This beam carries both wheel drives of a combat robot and joins them to the rest of the frame. One is needed a year.

Distances run sideways from the robot's middle, and fore and aft from the axle.

- On each side it seats a motor mount (203 to 243 mm) and a bearing block (315 to 404 mm), both 88.7 mm wide, or 0.2 mm under the beam's inside width as it measures. Their M8 threads face down at ±30 mm, at 212, 234, 330 and 389 mm. Each mount also has an M6 thread in its front face, at 223 mm and 27 mm above its seat.
- The axle is 57.15 mm above those seats.
- A plate below has 9 mm holes at ±85 mm (fore and aft 0 and ±27), at ±60 mm (±27), and two at 3 mm to the right of the middle (±22).
- A battery carrier, 44.45 mm wide, enters from the front at the middle, stands at seat level and ends 44 mm behind the axle.
- The tyres begin at 409 mm.
- Worst load: 9.2 kN fore and aft at each wheel, 453 mm out, in opposite directions.

The blocks need a flat floor and support fore and aft, so a channel with its flanges up suits them. I have it milled from 50 mm plate in 7075-T651, to a section of 101.6 × 44.45 × 6.35 mm. The 88.9 mm between its flanges leaves the 88.7 mm blocks 0.2 mm of play.

It is 808 mm long. Its ends are flush with the bearing blocks and 5 mm clear of the tyres.

The plate's outermost bolts are at 85 mm, so the bending moment there is 9.2 kN × 368 mm = 3.4 kN m. On about 30,900 mm³ net of holes, that is 110 MPa, under a quarter of the 460 MPa yield.

That is bending alone, and twist comes with it. The load acts at axle height, 75 mm above the open section's shear centre, which makes 0.69 kN m and bends the flanges on edge: with the rest, 200 to 320 MPa, depending on how flat the motor mount's screws hold the web. Stock channel of this size in 6061-T6 yields at 240 MPa, which the worst case passes by 80 MPa, or a third. That is why I chose 7075-T651: 320 MPa is 70% of its yield. The channel weighs 2.5 kg, 0.1 kg more than in 6061-T6.

The battery carrier enters through a notch 45.95 mm wide in the front flange. The notch stops at the floor, so the web runs through whole. All M8 screws pass 9 mm holes in the web. Two 6.6 mm holes in the front flange take the mounts' side screws.

CAD program (build123d, mm):

```python
"""Cross channel, milled from 7075-T651 plate: 6061-T6 would yield in twist.

x runs to the right from the robot's middle, y forward from the axle, and z up from the underside, 6.35 below the seats.
In the lists of bolts, x runs aft and y to the right. In the lists of feet, x runs forward and y outward from the inner face of the mount or block.
"""

from build123d import *

CHANNEL_W, CHANNEL_H, WALL = 101.6, 44.45, 6.35
INSIDE_W = CHANNEL_W - 2 * WALL
CLEAR = {3: 3.4, 4: 4.5, 6: 6.6, 8: 9.0}
MOUNT_Y, MOUNT_T = 203, 40
BLOCK_Y, BLOCK_T = 315, 89
CROSS_HALF = BLOCK_Y + BLOCK_T
MOUNT_FEET = [(x, y) for x in (-30, 30) for y in (9, 31)]
BLOCK_FEET = [(x, y) for x in (-30, 30) for y in (15, 74)]
SIDE_SCREW_H = 27
NOTCH_W = CHANNEL_H + 1.5  # the battery carrier passes through the front flange
SPINE_BOLT_Y = 3  # the battery carrier's two bolts are this far right of the middle
CROSS_BOLT_X, OUTER_ROW_Y, INNER_ROW_Y = 27, 85, 60  # all bolts through the plate below are of class 10.9 or better
CROSS_BOLTS = [(k * CROSS_BOLT_X, side * y) for y, row in ((OUTER_ROW_Y, (-1, 0, 1)), (INNER_ROW_Y, (-1, 1))) for k in row for side in (-1, 1)]
STOP_BOLT, END_BOLT = (-22, SPINE_BOLT_Y), (22, SPINE_BOLT_Y)
SPINE_CROSS_BOLTS = [END_BOLT, STOP_BOLT]
UP = (Align.CENTER, Align.CENTER, Align.MIN)
SIDES = (-1, 1)


def facing(normal, points):
    """Places on a face, with z pointing out of it."""
    return Locations(*[Plane(p, z_dir=normal).location for p in points])


def channel_section(x):
    """The channel across x: back on z = 0, flanges up."""
    with BuildSketch(Plane.YZ.offset(x), mode=Mode.PRIVATE) as section:
        Rectangle(CHANNEL_W, CHANNEL_H, align=(Align.CENTER, Align.MIN))
        with Locations((0, WALL)):
            Rectangle(INSIDE_W, CHANNEL_H, align=(Align.CENTER, Align.MIN), mode=Mode.SUBTRACT)
    return section.sketch


CROSS_FEET = [(side * (start + y), x) for side in SIDES for start, feet in ((MOUNT_Y, MOUNT_FEET), (BLOCK_Y, BLOCK_FEET)) for x, y in feet]
CROSS_HOLES = CROSS_FEET + [(y, -x) for x, y in CROSS_BOLTS + SPINE_CROSS_BOLTS]
CROSS_SIDE_HOLES = [(side * (MOUNT_Y + MOUNT_T / 2), CHANNEL_W / 2, WALL + SIDE_SCREW_H) for side in SIDES]

with BuildPart() as channel:
    extrude(channel_section(-CROSS_HALF), amount=2 * CROSS_HALF)
    with Locations((0, CHANNEL_W / 2, WALL)):
        Box(NOTCH_W, 3 * WALL, CHANNEL_H, align=UP, mode=Mode.SUBTRACT)
    with Locations(*CROSS_HOLES):
        Hole(CLEAR[8] / 2)
    with facing((0, 1, 0), CROSS_SIDE_HOLES):
        Hole(CLEAR[6] / 2, WALL)

result = channel.part
```
